An indexer's controller must know when its dial rests. I want a disc on the camshaft that carries a steel insert past a sensor.

Distances along the shaft are from its free end. The shaft is Ø25 and turns at 45 rpm, either way. Its first 29 mm carry the customer's keyway and stay free; a Ø30 shoulder stands at 70 mm. The sensor's axis is at 37 mm and its face 31 mm from the shaft's centre. It needs a 1 mm gap and responds to ferrous metal only.

The insert is 25 mm wide and 7.94 mm thick. Its flat base lies 23 mm from the shaft's centre and its crown has a 30 mm radius. An M3 screw passes through its middle toward the shaft.

The insert must be adjustable to any angle on the shaft. No gap at the sensor may open for a finger. 600 a year, indoors.

The sensor must see the insert and nothing else, so the disc is aluminium, which this sensor ignores. A steel disc would read as rest all the time. It is a plain round part, turned from 6061.

At Ø60 the rim runs 1 mm from the sensor. With the insert's crown flush, the gap stays 1 mm through the whole turn and never opens for a finger. The rim is 8 mm wide, to match the insert. Its slot is 25.3 mm wide, so the insert drops in with 0.3 mm of play. The M3 thread in the slot's floor is 8 mm deep, and its drill stops 1 mm short of the bore.

A key would fix the angle, so I clamp the disc with two M6 set screws at 90° to each other. They sit in a Ø42 hub, 12 mm long, which gives each 8.5 mm of thread. The hub faces the shoulder, and the keyed end stays free.

CAD program (OpenSCAD, mm):

```openscad
// Timing cam. z = 0 is the rim's outer face, 33 mm from the shaft's free end;
// z runs toward the shaft's shoulder.

$fn = 96;

PITCH = 0.5;      // M3, ISO 261
TAP_DRILL = 2.5;  // M3
SHAFT_D = 25;
TIMING_D = 60;
TIMING_WIDTH = 8;
TIMING_CHAMFER = 0.5;
TIMING_HUB_D = 42;
TIMING_HUB = 12;
TIMING_SCREWS = [90, 180];
HUB_CHAMFER = 0.5;  // bore and hub edges
TARGET_WIDTH = 25;
TARGET_FLOOR = 23;
TARGET_PLAY = 0.3;
TARGET_THREAD = [3, 8];

length = TIMING_WIDTH + TIMING_HUB;
eps = 0.01;

// Places that look outward from the z axis.
module radial(r, angles, z) {
    for (a = angles)
        rotate([0, 0, a]) translate([r, 0, z]) rotate([0, 90, 0]) children();
}

// A tapped hole down from z = 0, with its pilot hole and drill point.
module blind_hole(d, depth, drill, drill_depth) {
    rotate_extrude()
        polygon([
            [0, eps], [0, -drill_depth - 0.18 * drill],
            [drill / 2, -drill_depth], [drill / 2, -depth],
            [d / 2, -depth], [d / 2, eps]
        ]);
}

module tap(d, depth) {
    blind_hole(d, depth, TAP_DRILL, depth + 2 * PITCH);
}

module drill(d, depth) {
    translate([0, 0, -depth]) cylinder(d = d, h = depth + eps);
}

module blank() {
    bore = SHAFT_D / 2;
    rim = TIMING_D / 2;
    hub = TIMING_HUB_D / 2;
    c = HUB_CHAMFER;
    t = TIMING_CHAMFER;
    rotate_extrude()
        polygon([
            [bore, c], [bore + c, 0],
            [rim - t, 0], [rim, t],
            [rim, TIMING_WIDTH - t], [rim - t, TIMING_WIDTH],
            [hub, TIMING_WIDTH],
            [hub, length - c], [hub - c, length],
            [bore + c, length], [bore, length - c]
        ]);
}

difference() {
    blank();
    radial(TARGET_FLOOR, [0], TIMING_WIDTH / 2) {
        translate([0, 0, TIMING_D / 4])
            cube([TIMING_WIDTH + 2 * eps, TARGET_WIDTH + TARGET_PLAY, TIMING_D / 2], center = true);
        tap(TARGET_THREAD[0], TARGET_THREAD[1]);
    }
    radial(TIMING_HUB_D / 2, TIMING_SCREWS, length - TIMING_HUB / 2)
        drill(6, 12);  // M6 set screws
}
```
